Motor housing of a drone's spray head.

- Datum: motor axis, z = 0 at the motor's lower mounting face.
- Motor: 24 mm across, 30 mm long, 40 W. Below its face it has a 6.4 mm boss, 2 mm long, and two M3 threads 17 mm apart.
- Below: a fixed disc with a flat face at z = -2, inside a round recess 28.06 mm across and 2 mm deep. Two screws come up through the disc into the motor and clamp all three. The joint needs a seal: an O-ring of 25 mm bore and 1 mm cord.
- Above: a cap that rests on the housing at z = 40, with a 24.92 mm spigot 7 mm long and M3 threads on both sides at z = 36.5.
- Spray mist and wash water outside.
- Needed: 400 a year.

A thin cup that must centre a motor, a cap and a disc is best turned and bored from bar. I choose 6061-T6, which takes the motor's heat away, and anodise it.

The outside is 28 mm, to fit the recess, and the bore 25 mm, to fit the spigot. That leaves a 1.5 mm wall and 0.5 mm round the motor. The floor is 2 mm thick, as long as the motor's boss, which centres in a 6.5 mm hole. Two 3.4 mm holes let the clamping screws through.

At the foot I turn the outside down to 25 mm over a height of 0.8 mm. The O-ring lies in that corner, and its 1 mm cord is squeezed by a fifth when the screws draw the floor onto the disc. Two 3.2 mm cross holes near the top take the cap's screws.

CAD program (build123d, mm):

```python
"""Atomizer barrel. The motor's lower mounting face, the brief's z = 0, lies at z = -82 here."""

from build123d import *

TOP = (Align.CENTER, Align.CENTER, Align.MAX)
CLEAR = {3: 3.4, 4: 4.5, 5: 5.5, 6: 6.6}  # ISO 273 clearance holes
ATOM_CAP_Z = (-42, -36)
BARREL_D, BARREL_BORE, BARREL_FOOT, BARREL_FLOOR = 28, 25, -84, 2
RING_BORE = 25
RING_ROOM = 0.8
ATOM_SCREW_Z = -45.5
SMALL_MOTOR_PCD = 17
SMALL_BOSS_D = 6.5


def facing(point, way):
    """A place whose z points that way."""
    return Plane(point, z_dir=way).location


def drilled(d, depth):
    Cylinder(d / 2, depth, align=TOP, mode=Mode.SUBTRACT)


def turned(profile):
    """A round piece from its (radius, z) corners."""
    with BuildPart() as part:
        with BuildSketch(Plane.XZ):
            with BuildLine():
                Polyline(profile, close=True)
            make_face()
        revolve()
    return part.part


BARREL_PROFILE = [(BARREL_BORE / 2, ATOM_CAP_Z[0]), (BARREL_D / 2, ATOM_CAP_Z[0]), (BARREL_D / 2, BARREL_FOOT + RING_ROOM), (RING_BORE / 2, BARREL_FOOT + RING_ROOM),
                  (RING_BORE / 2, BARREL_FOOT), (SMALL_BOSS_D / 2, BARREL_FOOT), (SMALL_BOSS_D / 2, BARREL_FOOT + BARREL_FLOOR), (BARREL_BORE / 2, BARREL_FOOT + BARREL_FLOOR)]
SMALL_MOTOR_SPOTS = [(0, s * SMALL_MOTOR_PCD / 2) for s in (1, -1)]
BARREL_SCREW_HOLE = 3.2

with BuildPart() as barrel:
    add(turned(BARREL_PROFILE))
    with Locations([(x, y, BARREL_FOOT + BARREL_FLOOR) for x, y in SMALL_MOTOR_SPOTS]):
        drilled(CLEAR[3], BARREL_FLOOR)
    with Locations(facing((0, BARREL_D / 2, ATOM_SCREW_Z), (0, 1, 0))):
        drilled(BARREL_SCREW_HOLE, BARREL_D)

result = barrel.part
```
